- Recessed grip in the side wall of a 34 kg bench unit, which two people lift, one at each side.
- Wall: 1 mm steel, with a square-cornered opening 86.3 mm long and 28.3 mm high. Origin at the opening's centre, on the outer face.
- A steel strap behind the wall clamps it against this part. The strap's seat is 29 mm behind the outer face. Two 3.5 mm tapping screws, at 22 mm to each side of the centre, reach 8 mm outward from that seat.
- About 40 mm is free behind the wall.
- Load: 200 N upward from four fingers.
- No opening into the cabinet may remain. Indoor laboratory, 5 to 40 °C.
- 2,000 a year, two per unit.

Four fingers need a smooth pocket that is closed at the back. That shape, with screw bosses behind it, suits injection moulding, and 2,000 a year can carry the mould. ABS is tough enough for the load.

The pocket's body is 86 × 28 mm, 0.3 mm under the opening. When someone lifts, its upper wall comes to bear on the steel edge. Over the 78 mm between the corner radii this is 200 / (78 × 1) = 2.6 MPa, which is low for ABS.

Fingers may push up to 18 mm behind the wall, which tips the pocket with 200 × 0.018 = 3.6 N·m. The 94 × 36 mm rim takes this together with the strap, and covers the opening's edge by 3.85 mm.

The inside is 82 × 24 mm just within the mouth's rounded edge and 20 mm deep. Walls and floor are about 2 mm, with 1.5° of draft and rounded floor edges. Two bosses 9 mm high reach the strap's seat, and their 2.8 mm pilot holes take the 8 mm of screw.

The pocket must be smoothest at the edge of its mouth: in a lift the fingers bear on it with up to 200 N, and a sharp edge would cut into them. This edge therefore has a radius of 1.5 mm all round, which widens the mouth to 85 × 27 mm at the rim's face. The 2 mm rim has room for it, and about 2 mm of ABS stays behind the curve.

The model, in build123d:

```python
"""Handle."""

from build123d import *

HANDLE = (94, 36)
POCKET = (86, 28)
POCKET_DEPTH = 20
WALL = 2
MOUTH_R = 1.5  # the fingers bear on this edge
HANDLE_BOSS = (7.5, 2.8, 9)
HANDLE_BOSSES = [(x, 0, -POCKET_DEPTH) for x in (-22, 22)]
UNDER = (Align.CENTER, Align.CENTER, Align.MAX)
CUT = Mode.SUBTRACT


def pocket():
    with BuildPart() as p:
        with BuildSketch(Plane.XY.offset(WALL)):
            RectangleRounded(POCKET[0] - 2 * WALL, POCKET[1] - 2 * WALL, 2)
        extrude(amount=-POCKET_DEPTH, taper=1.5)
        fillet(p.edges().group_by(Axis.Z)[0], 1)
    return p.part


with BuildPart() as p:
    with BuildSketch():
        RectangleRounded(*HANDLE, 1.5)
    extrude(amount=WALL, taper=1.5)
    with BuildSketch():
        RectangleRounded(*POCKET, 4)
    extrude(amount=-POCKET_DEPTH, taper=1.5)
    fillet(p.edges().group_by(Axis.Z)[0], 1 + WALL)
    add(pocket(), mode=CUT)
    fillet(p.faces().sort_by(Axis.Z)[-1].inner_wires()[0].edges(), MOUTH_R)
    d, pilot, high = HANDLE_BOSS
    with Locations(*HANDLE_BOSSES):
        Cone(d / 2 - 0.2, d / 2, high, align=UNDER)
        Cone(pilot / 2 + 0.05, pilot / 2 - 0.05, high, align=UNDER, mode=CUT)

result = p.part
```
